A robot's right shoulder turns about an axis that falls 4° outward, and carries the arm at its outer end. This part is its housing. Datum: a point on that axis, x outward.

- Inner end: a block 59.92 mm square fills x = 1 to 24. It has M4 threads in its front and rear sides at x = 15, 16 mm above and below the axis.
- Arm's swing axis: front to back at x = 127, on two flanged bearings 28.58 mm across, their flanges 64.4 mm apart.
- A servo 40 mm thick lies inside against the rear wall, with M3 threads at x = 59 and 103, ±14 mm high.
- An end cover takes screws through the rear wall at x = 152, 20 mm up and 6 mm down.
- The arm's lead is tied to the lower wall at x = 112, 5 mm behind the axis.
- The chest's recess has a radius of 48.5 mm about the axis.
- The yoke's web, 50 mm from the swing axis, swings from below to the outer end. Leave 12 mm there for a finger.
- Load: 28 N m of twist.
- Five a year.

A closed square section takes twist well and leaves room for the servo, so I start from 65 mm square tube in 6063-T6 with 3 mm walls, sawn 159 mm long. Its rounded corners sweep a radius of 44 mm, 4 mm clear of the chest. The bare tube would be a trap: a finger fits in the 16 mm between a flat side and the chest, and the next corner would leave it 4 mm of the 12 mm it needs, with some 630 N behind it. Printed PA12 fillers, glued to all four sides from x = 1 to 55, therefore make it a round 89 mm across. The gap stays at 4 mm, and under 6 mm in the joints at the corners, too narrow for a finger. The front and rear fillers have 8.5 mm holes for the M4 screws' heads. The model shows tube and fillers as one solid.

The tube's inside is 59 mm, and not exact. Its mouth is therefore milled to 60 mm square for 23 mm, to take the block. Both bearing seats are bored to 28.56 mm in one set-up, so they share an axis, and shallow spot faces set the flanges 64.4 mm apart. The twist loads each bearing with about 450 N, or 6 MPa on the wall.

The lower outer corner would pass the yoke's web with under 4 mm to spare. Cutting 19 × 19 mm off it opens that gap to 14 mm. The rear wall has the 3.4 mm holes for servo and cover, and the lower wall two holes for the cable tie. The box is anodised black before the fillers are glued on.

The model, in CadQuery:

```python
"""Right shoulder box. It is drawn with x outward and then mirrored, so in the result outward is -x; the rear is +y."""

import cadquery as cq

BOTH = (1, -1)


def four(u, v, centre=(0, 0)):
    return [(centre[0] + a * u, centre[1] + b * v) for a in BOTH for b in BOTH]


BOX, BOX_WALL, BOX_LENGTH = 65, 3, 159
ROLL_X = 127
SERVO_REAR = four(14, 22, (0, 10))
PITCH_BEARING = (25, 42, 9)
ROLL_BEARING_D = 28.58
MODULE = 1
PINION_TEETH = 18
ROLL_TEETH = 54
BOX_START = 1
PITCH_SPACER = 7
PITCH_LIP = 2
PITCH_SEAT = -3
PITCH_END = PITCH_SEAT + 2 * PITCH_BEARING[2] + PITCH_SPACER
BOX_SCREWS, ROLL_SPOT, ROLL_SPOT_D = [(15, 16), (15, -16)], 0.3, 32
ROLL_SERVO_X = ROLL_X - MODULE * (PINION_TEETH + ROLL_TEETH) / 2
BOX_IN = BOX / 2 - BOX_WALL
ROLL_SEAT, BOX_END_SCREWS = ROLL_BEARING_D - 0.02, [(152, 20), (152, -6)]
BOX_SEAT = 60
BOX_SEAT_R = 5
BOX_SEAT_L = PITCH_END + PITCH_LIP - BOX_START
BOX_END = BOX_START + BOX_LENGTH
BOX_RELIEF = 19
BOX_CORNER = [(BOX_END - BOX_RELIEF, -BOX / 2), (BOX_END, BOX_RELIEF - BOX / 2), (BOX_END, -BOX / 2)]
BOX_TIE = (112, 5)
FILLER_D, FILLER_END, FILLER_JOINT = 89, 55, 9  # the joint is the square left free at each of the tube's corners
HEAD_HOLE = 8.5  # for the heads of the M4 screws

BOX_TIE_HOLES = [(BOX_TIE[0], BOX_TIE[1] + v) for v in (4.5, -4.5)]
ROLL_SERVO_SCREWS = [(ROLL_SERVO_X - y, x) for x, y in SERVO_REAR]


def side():
    """The plane of the tube's inner end, seen as (y, z)."""
    return cq.Workplane("YZ", origin=(BOX_START, 0, 0))


def front(offset=0):
    """A plane seen from in front as (x, z), `offset` toward the viewer."""
    return cq.Workplane("XZ", origin=(0, -offset, 0))


def square_bar(width, radius, length):
    return side().rect(width, width).extrude(length).edges("|X").fillet(radius)


def make_left_shoulder_box():
    tube = square_bar(BOX, BOX_WALL + 1, BOX_LENGTH).cut(square_bar(2 * BOX_IN, 1, BOX_LENGTH))

    # Fillers, printed in PA12 and glued to the tube's sides, make it round inside the chest's recess
    filler_length = FILLER_END - BOX_START
    fillers = (
        side().circle(FILLER_D / 2).extrude(filler_length)
        .cut(side().rect(BOX, BOX).extrude(filler_length))
        .cut(side().rarray(BOX, BOX, 2, 2).rect(FILLER_JOINT, FILLER_JOINT).extrude(filler_length))
    )
    box = tube.union(fillers)

    heads = front(BOX / 2).pushPoints(BOX_SCREWS).circle(HEAD_HOLE / 2).extrude(BOX)
    box = box.cut(heads).cut(heads.mirror("XZ"))
    box = box.cut(square_bar(BOX_SEAT, BOX_SEAT_R, BOX_SEAT_L))
    box = box.cut(front().polyline(BOX_CORNER).close().extrude(BOX, both=True))

    box = box.cut(front().center(ROLL_X, 0).circle(ROLL_SEAT / 2).extrude(BOX, both=True))
    box = box.cut(front().pushPoints(BOX_SCREWS).circle(2.25).extrude(BOX, both=True))
    box = box.cut(front().pushPoints(ROLL_SERVO_SCREWS + BOX_END_SCREWS).circle(1.7).extrude(-BOX))
    box = box.cut(cq.Workplane("XY").pushPoints(BOX_TIE_HOLES).circle(4.5 / 2).extrude(-BOX))

    # spot faces set the bearings' spacing
    spot = front(BOX / 2 - ROLL_SPOT).center(ROLL_X, 0).circle(ROLL_SPOT_D / 2).extrude(ROLL_SPOT)
    return box.cut(spot).cut(spot.mirror("XZ"))


piece = make_left_shoulder_box()

result = piece.mirror("YZ")
```
